Housing of a table robot that runs in 30 mm lanes; 14 a year, indoors. Millimetres from the robot's centre on the ground: x forward, y left, z up.

- Gearmotors, 6 diameter × 18, lie along y at z = 6: one at x = 3.1 with its face at y = 9.8, the other turned half round. Wheels, 12 × 2.2, are centred at y = ±11.9.
- A plate clamps them from above with 2 × 7 tapping screws at ±(9.3, 0.3) and ±(8.3, 4.3), tips at z = 2.
- Contact balls, 4.76 diameter, centres at z = 2.68: fixed at (8.5, −4.3), rising 0.6 at (−8.5, 4.3). Pins and a 1.7 spring pass upward.
- A magnet, 10 along y × 3 × 1, lies central, 1.5 above ground.
- The cell is 17 × 14.5, and at most 15 wide.
- A 24 diameter board, underside at z = 22, has a 9.6 wide key at left and takes a USB plug's push from the right.
- A 24 wide, 1.6 thick sensor board has its top at z = 7.8. Its rear edge is at x = 10.6 beyond y = ±8 and curves round the housing between.

The cell is at most 22.7 mm across its corners, so the bore is 23.2 mm. Walls of 1.4 mm make the body 26 mm wide, with 2 mm each side in the lane. Powder-printed PA12 forms the undercut wheel wells and motor windows without a mould. It is built upright, so that bore and board seat come out round.

The 4.5 mm floor holds two half-round motor cradles, each entered from its wheel well and closed by a shoulder. The thin ridge between them is cut back. The magnet's pocket leaves 0.8 mm of nylon to the cradles.

The fixed ball's socket has 0.2 mm for glue, the moving one 0.4 mm to slide. Each ball stops on the rim of a 2.4 mm hole. Pilot holes of 1.7 mm let the screws cut their own thread.

At the top, four lips surround the board and take the plug's push. The left notch is 10 mm wide and the others 9 mm, so the key fits only there. Two gussets and two lugs bear on the sensor board's top.

CAD program (CadQuery, mm):

```python
"""Body."""

import math
import cadquery as cq

LAYER = 0.2  # of the charging base's print; the balls rest on rails in its grooves
GROOVE_FLOOR = LAYER
RAIL_T = 0.1
BODY_D, BORE_D, BELLY_Z, RIM_Z = 26, 23.2, 1.5, 23.2
WHEEL_D = 12
AXLE_Z, AXLE_X = WHEEL_D / 2, 3.1  # the left axle lies ahead of the centre, the right one behind
MOTOR_D, GEAR_CASE_L, CAN_L = 6, 8, 10
SHAFT_L = 3.2
MOTOR_FACE_Y = BODY_D / 2 - SHAFT_L
MOTOR_BACK_Y = MOTOR_FACE_Y - GEAR_CASE_L - CAN_L
WELL_Y, WELL_Z, WELL_PLAY, WELL_WALL = 10.4, 12.6, 0.8, 0.9
MOTOR_WINDOW_W, MOTOR_WINDOW_Z = 6.6, 9.6
CUSP_Z = 1.6  # the thin ridge between the two cradles is cut back by this
BALL_D, BALL_X, BALL_Y = 4.76, 8.5, 4.3
BALL_Z = GROOVE_FLOOR + RAIL_T + BALL_D / 2
BALL_GLUE_GAP = 0.2
BALL_PLAY = 0.4
BALL_RISE = 0.6
SPRING_HOLE_D = 2.4
BELLY_MAGNET_L, BELLY_MAGNET_W, BELLY_MAGNET_T, BELLY_MAGNET_PLAY, BELLY_POCKET_R = 10, 3, 1, 0.3, 0.4
BRACKET_W, BRACKET_TIP_X, BRACKET_TOP_Z = 1.5, 15.5, 12.4
LUG_Y, LUG_W, LUG_H, LUG_TIP_X = 2.3, 1.2, 1.2, 13.6
SEAM_Z, SEAM_W, SEAM_DEPTH = 5.4, 0.3, 0.15
SIDE_WINDOW_W, SIDE_WINDOW_H, SIDE_WINDOW_Z = 6, 2.4, 18.2
NOTCH_W = {0: 9, 90: 10, 180: 9, 270: 9}  # rim notches: wires, switch, antenna, USB socket
LEAD_IN = 0.3
PILOT_D = 1.7
SCREWS = [(s * x, s * y) for s in (1, -1) for x, y in ((9.3, 0.3), (8.3, 4.3))]
BALLS = [(BALL_X, -BALL_Y), (-BALL_X, BALL_Y)]
BOARD_D, BOARD_T, BOARD_TOP, BOARD_PLAY = 24, 1, 23, 0.4
BOARD_Z = BOARD_TOP - BOARD_T
BAR_T = 1.6
BAR_Z = 6.2
BAR_BACK_X = 10.6
BAR_TOP = BAR_Z + BAR_T
SIDES = (0, 180)  # the right drive is the left one, turned half round


def across(y):
    """The upright plane at y, with its normal toward -y."""
    return cq.Workplane("XZ", origin=(0, y, 0))


def turned(tool, angle):
    """The tool, turned about the body's axis."""
    return tool.rotate((0, 0, 0), (0, 0, 1), angle)


well_x = AXLE_X - WHEEL_D / 2 - WELL_PLAY
well = cq.Workplane().box(BODY_D, BODY_D, WELL_Z, centered=False).translate((well_x, WELL_Y, 0))
well_shell = (
    cq.Workplane()
    .box(BODY_D, BODY_D, WELL_Z + WELL_WALL, centered=False)
    .translate((well_x - WELL_WALL, WELL_Y - WELL_WALL, 0))
)
room = cq.Workplane(origin=(0, 0, AXLE_Z)).circle(BORE_D / 2).extrude(RIM_Z)
for side in SIDES:
    room = room.cut(turned(well_shell, side))

# Pocket of the traction magnet, midway between the wheels
pocket = (
    cq.Workplane(origin=(0, 0, BELLY_Z))
    .rect(BELLY_MAGNET_W + BELLY_MAGNET_PLAY, BELLY_MAGNET_L + BELLY_MAGNET_PLAY)
    .extrude(BELLY_MAGNET_T)
    .edges("|Z")
    .fillet(BELLY_POCKET_R)
)
body = (
    cq.Workplane(origin=(0, 0, BELLY_Z))
    .circle(BODY_D / 2)
    .extrude(RIM_Z - BELLY_Z)
    .cut(pocket)
    .faces("<Z")
    .edges()
    .chamfer(LEAD_IN)
)

# A fine seam runs round the foot
seam = cq.Workplane(origin=(0, 0, SEAM_Z)).circle(BODY_D).circle(BODY_D / 2 - SEAM_DEPTH).extrude(SEAM_W)
body = body.cut(seam)

# Two gussets carry the sensor bar; their heels locate its rear edge, and two lugs bear on its middle
for y in (LUG_Y, -LUG_Y):
    lug = (
        across(y)
        .polyline([(BORE_D / 2, BAR_TOP), (LUG_TIP_X, BAR_TOP), (LUG_TIP_X, BAR_TOP + LUG_H / 2),
                   (BORE_D / 2, BAR_TOP + 2 * LUG_H)])
        .close()
        .extrude(LUG_W / 2, both=True)
    )
    body = body.union(lug)
for y in (WELL_Y, BRACKET_W - WELL_Y):
    gusset = (
        across(y)
        .polyline([(7, BAR_Z), (BAR_BACK_X, BAR_Z), (BAR_BACK_X, BAR_TOP), (BRACKET_TIP_X, BAR_TOP),
                   (BRACKET_TIP_X, BAR_TOP + 0.6), (8, BRACKET_TOP_Z), (7, BRACKET_TOP_Z)])
        .close()
        .extrude(BRACKET_W)
    )
    body = body.union(gusset)
body = body.cut(room)

# Wheel wells
for side in SIDES:
    body = body.cut(turned(well, side))

# Motor cradles, each entered through a window in its well and ending in a shoulder
cradle = (
    cq.Workplane("XZ", origin=(AXLE_X, WELL_Y, AXLE_Z))
    .moveTo(-MOTOR_D / 2, 0)
    .threePointArc((0, -MOTOR_D / 2), (MOTOR_D / 2, 0))
    .lineTo(MOTOR_WINDOW_W / 2, 0)
    .lineTo(MOTOR_WINDOW_W / 2, MOTOR_WINDOW_Z - AXLE_Z)
    .lineTo(-MOTOR_WINDOW_W / 2, MOTOR_WINDOW_Z - AXLE_Z)
    .lineTo(-MOTOR_WINDOW_W / 2, 0)
    .close()
    .extrude(WELL_Y - MOTOR_BACK_Y)
)
for side in SIDES:
    body = body.cut(turned(cradle, side))
cusp = cq.Workplane(origin=(0, 0, AXLE_Z)).rect(2 * AXLE_X, -2 * MOTOR_BACK_Y).extrude(-CUSP_Z)
body = body.cut(cusp)


# Ball sockets: each ball seats on the rim of the hole above it, the rear one at the top of its stroke
def rim(d):
    return math.sqrt(d ** 2 - SPRING_HOLE_D ** 2) / 2


for (x, y), d, rise in zip(BALLS, (BALL_D + BALL_GLUE_GAP, BALL_D + BALL_PLAY), (0, BALL_RISE)):
    socket = (
        cq.Workplane("XZ", origin=(x, y, BALL_Z + rise + rim(BALL_D) - rim(d)))
        .moveTo(0, -BALL_D)
        .lineTo(d / 2, -BALL_D)
        .lineTo(d / 2, 0)
        .threePointArc((d / 2 * math.cos(math.pi / 6), d / 2 * math.sin(math.pi / 6)), (SPRING_HOLE_D / 2, rim(d)))
        .lineTo(SPRING_HOLE_D / 2, BALL_D)
        .lineTo(0, BALL_D)
        .close()
        .revolve(360, (0, 0), (0, 1))
    )
    body = body.cut(socket)

# Pilot holes for the chassis plate's screws
body = body.cut(cq.Workplane().pushPoints(SCREWS).circle(PILOT_D / 2).extrude(AXLE_Z))
for x, y in SCREWS:
    body = body.cut(
        cq.Solid.makeCone(PILOT_D / 2, PILOT_D / 2 + LEAD_IN, LEAD_IN, cq.Vector(x, y, AXLE_Z - LEAD_IN))
    )

# Seat of the main board, between four lips
body = body.cut(cq.Workplane(origin=(0, 0, BOARD_Z)).circle((BOARD_D + BOARD_PLAY) / 2).extrude(RIM_Z))
for bearing, width in NOTCH_W.items():
    notch = cq.Workplane(origin=(0, 0, BOARD_Z)).box(BODY_D, width, RIM_Z, centered=(False, True, False))
    body = body.cut(turned(notch, bearing))

# Window under the switch
window = cq.Workplane(origin=(0, BODY_D / 2, SIDE_WINDOW_Z)).rect(SIDE_WINDOW_W, 6).extrude(SIDE_WINDOW_H)
body = body.cut(window)

result = body
```
